- A robot arm's shoulder and elbow each turn on one of these. It stands still in two outer plates while the arm link turns round it, and it carries the worm wheel against which the link drives itself.
- All positions are from the middle plane, alike on both sides unless noted.
- Worm wheel: bore 34 mm, from -8 to 7 mm, to be fixed without play. Its key is 10 × 8 × 16 mm and sits 5 mm deep in the shaft.
- Ball bearings: 30 × 55 × 9 mm, from 15 to 24 mm.
- Outer plates: from 25.5 to 38 mm. They must stop all rotation, and come off sideways.
- Cables: a flat cable 5 mm wide enters from each end along the axis, and leaves sideways between wheel and bearing through a lined hole of 6.5 mm.
- Torque: 220 N m, 330 at peak, both ways.
- Inside: grease. Ends: under covers.
- Yearly need: 120.

Cables along the axis call for a hollow shaft, and its ends must still hold 330 N m. Hexagons of 24.96 mm across flats do that without keys, and the plates slide off them. Their corners are under 29 mm, so the 30 mm bearings pass over. Alone, though, they do not stop all rotation: in the plates' 25 mm hexagonal holes they have 0.04 mm of slack, and would rock by 0.16° each way, or 2.8 mm at a reach of one metre. The plates therefore go on with a retaining compound of the kind made to come apart again, which fills the gap. It is brushed into their holes, so that the shaft pushes the surplus outward, away from the bearings. Until it has set, both plates are held in line by their own screws or a jig. To come off again, each plate also needs two tapped M6 holes, one on either side of its hexagon: the arm link stands only 0.5 mm behind it, so a puller's jaws find no hold. Screwed into these holes, the puller draws the plate off while it bears on the shaft's rim, round the cable. The holes are asked of the plates' designer: 44 mm apart across the axis, threaded 8 mm deep from outside, and blind, so that no wet gets through them under the covers.

The bore is 19 mm. Taken as a tube, the hexagon has a torsion modulus of about 2,030 mm³. One end alone would see 163 MPa at peak, which 42CrMo4 bears easily. The shaft is turned, its hexagons and keyseat are milled, and its seats are ground.

The wheel is shrunk onto a land of 34.03 mm, against a collar of 37 mm, and keyed. The keyseat is 26 mm long, so the square-ended key fits between its round ends.

The cable holes lie 11.3 mm off the middle, in the 7 mm between wheel and bearing. They are opposite the keyseat, which would otherwise run into them.

CAD program (CadQuery, mm):

```python
"""Joint shaft."""

import math
import cadquery as cq

SIDES = (1, -1)
SLIP, PRESS, LEAD_IN = 0.04, 0.03, 0.5  # the hexagons' slack across flats, which retaining compound fills; the squeeze on the land's diameter; the chamfer that leads the wheel onto its land
BEARING_FIT = 0.01

B16006 = (30, 55, 9)
ARM_HALF = 25
JOINT_GAP = 0.5
CHEEK_IN = ARM_HALF + JOINT_GAP
SHAFT_END = 38
SHAFT_HEX = 25
SHAFT_BORE = 19
SHAFT_PORT = 6.5
PORT_Z = 11.3

WHEEL_FACE = 16  # of the wheel
WHEEL_BORE = 34
KEY = (10, 8, 5)  # DIN 6885: width, height, depth in the shaft
BEARING_Z = 15
RING_T = 1

d, land, collar, z, face = B16006[0] + BEARING_FIT, WHEEL_BORE + PRESS, WHEEL_BORE + 3, BEARING_Z, WHEEL_FACE / 2

# (diameter, z) corners
steps = [
    (0, -CHEEK_IN), (d, -CHEEK_IN), (d, -z), (land - 1, -z), (land, LEAD_IN - z), (land, face - RING_T), (collar, face - RING_T), (collar, face),
    (WHEEL_BORE, face), (WHEEL_BORE, z), (d, z), (d, CHEEK_IN), (0, CHEEK_IN),
]
shaft = (
    cq.Workplane("XZ")
    .polyline([(diameter / 2, height) for diameter, height in steps])
    .close()
    .revolve(360, (0, 0), (0, 1))
)

hexagon = (
    cq.Workplane("XY", origin=(0, 0, -SHAFT_END))
    .polygon(6, (SHAFT_HEX - SLIP) / math.cos(math.radians(30)))
    .extrude(2 * SHAFT_END)
)
shaft = shaft.union(hexagon).faces(">Z").workplane(origin=(0, 0, 0)).hole(SHAFT_BORE)

# DIN 6885 keyseat on the +x side
keyseat = (
    cq.Workplane("YZ", origin=(WHEEL_BORE / 2 - KEY[2], 0, 0))
    .slot2D(WHEEL_FACE + KEY[0], KEY[0], 90)
    .extrude(KEY[0])
)

ports = (
    cq.Workplane("YZ", origin=(-collar / 2, 0, 0))
    .pushPoints([(0, s * PORT_Z) for s in SIDES])
    .circle(SHAFT_PORT / 2)
    .extrude(collar / 2)
)

result = shaft.cut(keyseat).cut(ports)
```
